- Seals the rim of a blender cup against its screw-on base, at 20 kPa.
- Datum: the floor of the base's groove, z = 0; the cup comes from the −z side.
- Groove: at its floor, from radius 46.65 to 52.61 mm. The inner wall has a 0.2 mm bead that starts at z −6.3, and a notch where a finger can reach the gasket.
- On the way in, the gasket passes a plastic thread with its crest at radius 51.7 mm.
- Cup rim: flat, centred on radius 50 mm, turning as it closes.
- Closing by hand gives a thrust of about 200 N, which must squeeze the gasket by 15% of its height.
- It must stay in the groove when the cup comes off, yet peel out for washing.
- Juice, oil, cold and warm water; food contact.
- Yearly need: 100,000.

A hand can't squeeze a ring 6 mm wide by much, so the rim meets only a ridge. It stands 1.2 mm high at 50 mm radius, narrowing from 1.2 mm at its root to a rounded tip about 0.6 wide. Over its 314 mm length, 200 N is 0.6 N per mm. The whole gasket is 3 mm thick, so 15% is 0.45 mm.

The material is food-grade silicone of 30 Shore A, soft enough for this and for pushing past the thread.

To stay in, the ring is 0.6 mm wider than its groove and presses on both walls. Its bore is also small, so that it stretches over the inner wall. A lip 2 mm thick reaches 6 mm along that wall and ends behind the bead; it is also what the finger lifts.

It is pressed in a mould that parts at the back face, which keeps flash off the ridge.

CAD program (OpenSCAD, mm):

```openscad
// Cup gasket. Its back is z = 0, and the cup's rim meets the ridge. Drawn at its free size; fitted, it is wedged between the groove's walls, behind the thread.

$fn = 96;

WALL = 2;
DRAFT = 1;
LEDGE = 24.5;
CHANNEL_R = 44.5;
MOUTH_R = 53;  // takes a right-hand cup neck to no public standard: 105 x 4 at its middle turn, tapered like the bore
// silicone of 30 Shore A
GASKET_T = 3;
GASKET_LIP_T = 2;
GASKET_LIP_H = 6;
// wider than its groove, so that both walls grip it, hot or cold
GASKET_STRETCH = 0.4;
GASKET_WEDGE = 0.6;
// narrow, so that about 4 N m by hand squeezes the gasket by 15%
RIDGE_R = 50;
RIDGE_H = 1.2;
RIDGE_ROOT = 1.2;
RIDGE_TIP = 0.6;
SLOPE = tan(DRAFT);
GROOVE = LEDGE - WALL;
GROOVE_R = CHANNEL_R + WALL;
GROOVE_IN = GROOVE_R + 0.15;
GROOVE_OUT = MOUTH_R - GROOVE * SLOPE;

function unit(v) = v / norm(v);
function xy(c) = [c[0], c[1]];

// The arc of a radius in the corner p, between its neighbours a and b.
function arc(a, p, b, radius) =
    let (u = unit(a - p),
         v = unit(b - p),
         half = acos(u * v) / 2,
         centre = p + unit(u + v) * radius / sin(half),
         from = p + u * radius / tan(half) - centre,
         start = atan2(from[1], from[0]),
         sweep = -sign(cross(u, v)) * (180 - 2 * half),
         steps = ceil($fn * abs(sweep) / 360))
    [for (i = [0 : steps])
        centre + radius * [cos(start + sweep * i / steps), sin(start + sweep * i / steps)]];

// An outline from corners [x, y] or [x, y, radius].
function rounded(corners) =
    let (n = len(corners))
    [for (i = [0 : n - 1])
        let (c = corners[i])
        each len(c) == 3
            ? arc(xy(corners[(i + n - 1) % n]), xy(c), xy(corners[(i + 1) % n]), c[2])
            : [c]];

// A solid of revolution about z from corners [r, z] or [r, z, radius].
module turned(corners) {
    outline = rounded(corners);
    rotate_extrude($fn = 240)
        polygon(outline);
}

bore_r = GROOVE_R - GASKET_STRETCH;
face = RIDGE_H - GASKET_T;
lip_r = bore_r + GASKET_LIP_T;
outside_r = bore_r + GROOVE_OUT - GROOVE_IN + GASKET_WEDGE;

turned([
    [bore_r, 0],
    [bore_r, -GASKET_LIP_H],
    [lip_r, -GASKET_LIP_H, 0.6],
    [lip_r + 0.2, face, 0.5],
    [RIDGE_R - RIDGE_ROOT / 2, face, 0.3],
    [RIDGE_R - RIDGE_TIP / 2, -GASKET_T, 0.3],
    [RIDGE_R + RIDGE_TIP / 2, -GASKET_T, 0.3],
    [RIDGE_R + RIDGE_ROOT / 2, face, 0.3],
    [outside_r, face, 0.5],
    [outside_r, 0]
]);
```
